A levelling link turns beside the elbow of a palletizing robot and needs an axle that stands out from the lower arm, in line with the elbow shaft. The seat is a recess in the arm, 174 mm across and 12 deep; its floor is the datum. It has a 100 mm bore in the middle and twelve M10 threads on a 142 mm circle. The elbow shaft ends 10 mm below the floor, with an M16 thread that must be drawn up against your piece. The link has two 60 mm taper roller bearings, from 55 to 131 mm out, clamped by an end plate with six M6 screws on a 38 mm circle, and a 72 mm lip seal from 44 to 54. It pulls sideways with up to 17 kN, about 120 mm out. Quantity: 150 a year.

At the inner bearing's shoulder the pull makes 17 kN × 65 mm = 1.1 kN m. A 60 mm journal with a 26 mm bore bends there with 54 MPa, which 42CrMo4 bears for good. It is turned from both ends and ground on the fits.

A spigot 10 long centres the stub in the arm's bore and meets the elbow shaft. An M16 screw, sunk in the 26 mm bore, draws the shaft against it. The flange, 168 across and 16 thick, takes the twelve M10 screws and so keeps the bending out of that central screw.

From the flange a cone runs from 112 down to 72 mm, clear of the screw heads, and ends in the hardened seal track. The journal stops at 130, 1 mm short of the bearings' outer end, so the end plate clamps the rings and not the stub.

The model, in OpenSCAD:

```openscad
// Triangle stub.

$fn = 96;
eps = 0.01;

LEAD_IN = 1;
SLIP = 0.04;
SNUG = 0.02;
DRILL_POINT = 140;
M6_PITCH = 1;
M6_TAP_DRILL = 5;
M10_CLEAR = 11;
M16_CLEAR = 17.5;
SHIM = 1;

// Taper roller bearings to ISO 355, with the lip seals that share their bores
MEDIUM_BORE = 60;  // 32012 X
MEDIUM_WIDTH = 23;
MEDIUM_TRACK = 72;  // the seal's shaft
MEDIUM_DEPTH = 34;  // of the seat in the housing
MEDIUM_JOURNAL = MEDIUM_BORE - SNUG;
LARGE_TRACK = 100;  // 32016 X

FORK_LEFT = -253;
STUB_FLANGE = [168, 16];  // diameter, thickness
STUB_RECESS_DEPTH = 12;
TRIANGLE_HUB_X = -285;
STUB_JOURNAL = 76;
STUB_SPIGOT = 10;
STUB_WEB = 40;

C = LEAD_IN;
STUB_Y = FORK_LEFT + STUB_RECESS_DEPTH;
ELBOW_TRACK = (LARGE_TRACK - SLIP) / 2;
KEY_WAY = 26;
STUB_COLLAR = STUB_Y - TRIANGLE_HUB_X + MEDIUM_DEPTH - MEDIUM_WIDTH;
STUB_END = STUB_COLLAR + STUB_JOURNAL;
STUB_SCREW = STUB_WEB - STUB_SPIGOT;
STUB_TIP = STUB_END - SHIM;

TRIANGLE_STUB = [
    [M16_CLEAR / 2, -STUB_SPIGOT],
    [ELBOW_TRACK, -STUB_SPIGOT, C],
    [ELBOW_TRACK, 0],
    [STUB_FLANGE[0] / 2, 0],
    [STUB_FLANGE[0] / 2, STUB_FLANGE[1], C],
    [56, STUB_FLANGE[1]],
    [MEDIUM_TRACK / 2, 38],
    [MEDIUM_TRACK / 2, STUB_COLLAR, C],
    [MEDIUM_JOURNAL / 2, STUB_COLLAR],
    [MEDIUM_JOURNAL / 2, STUB_TIP, C],
    [KEY_WAY / 2, STUB_TIP],
    [KEY_WAY / 2, STUB_SCREW],
    [M16_CLEAR / 2, STUB_SCREW]
];

function xy(p) = [p[0], p[1]];
function toward(a, b, d) = a + (b - a) / norm(b - a) * d;

// A lathe profile of (radius, z) corners; a third number is a chamfer on that corner.
function bevelled(points) = let (n = len(points)) [
    for (k = [0 : n - 1])
        let (p = points[k])
        for (step = len(p) == 3 ? [n - 1, 1] : [0])
            step == 0 ? p : toward(xy(p), xy(points[(k + step) % n]), p[2])
];

module ring(r, count, first = 0) {
    for (k = [0 : count - 1])
        rotate(first + 360 * k / count)
            translate([r, 0, 0])
                children();
}

// An M6 thread at its major diameter, below z = 0, with the tap drill's hole under it
module tapped_m6(depth) {
    core = M6_TAP_DRILL / 2;
    deep = depth + 3 * M6_PITCH;
    tip = deep + core / tan(DRILL_POINT / 2);
    rotate_extrude()
        polygon([[0, -tip], [core, -deep], [core, -depth], [3, -depth], [3, eps], [0, eps]]);
}

difference() {
    rotate_extrude($fn = 192)
        polygon(bevelled(TRIANGLE_STUB));

    // Pin screws
    translate([0, 0, STUB_TIP])
        ring(19, 6)
            tapped_m6(16);

    // Flange screws
    ring(71, 12, 15)
        translate([0, 0, -eps])
            cylinder(d = M10_CLEAR, h = STUB_FLANGE[1] + 2 * eps);
}
```
